- Two clear 3 mm acrylic panels meet end to end in a robot's side wall. This part joins them at the top, from inside.
- Datum: the middle of the seam, which is 0.6 mm wide.
- Each panel has a 4 mm hole 5.5 mm from the datum, for an M3 screw and nut.
- The panels' top edge is 7 mm above the holes, and a cover lies on it.
- A hand may push one panel outwards with 20 N.
- Indoors; one per side, so two a year.

Since the acrylic should not carry the bending at the seam, a steel strip bridges it: 20 × 10 × 1 mm, laser cut and painted. At 10 mm high it gives the nuts a full seat and stays 2 mm below the cover.

Its two 4 mm holes are 10 mm apart, 1 mm less than the panels' holes. Each screw therefore sits toward the seam in its panel's hole, and the panels can part only by the play in the strip.

With one panel held and 20 N on the other, the lever from the loaded screw to the edge of the held nut is 7.25 mm. That gives 20 × 7.25 / (10 × 1² / 6) = 87 MPa, which mild steel takes without a set. The rounded ends have no corners to scratch the panels.

CAD program (OpenSCAD, mm):

```openscad
// Wall splice.

$fn = 96;

PITCH = 10;
HOLE = 4;
STEEL = 1;
STRIP_W = 10;
CORNER_R = 3.5;

count = 2;
eps = 0.01;

function row(count, middle = 0) =
    [for (k = [0 : count - 1]) middle + (k - (count - 1) / 2) * PITCH];

module rounded_rectangle(length, width, r) {
    offset(r = r)
        square([length - 2 * r, width - 2 * r], center = true);
}

difference() {
    linear_extrude(height = STEEL)
        rounded_rectangle(count * PITCH, STRIP_W, CORNER_R);

    for (x = row(count))
        translate([x, 0, -eps])
            cylinder(d = HOLE, h = STEEL + 2 * eps);
}
```
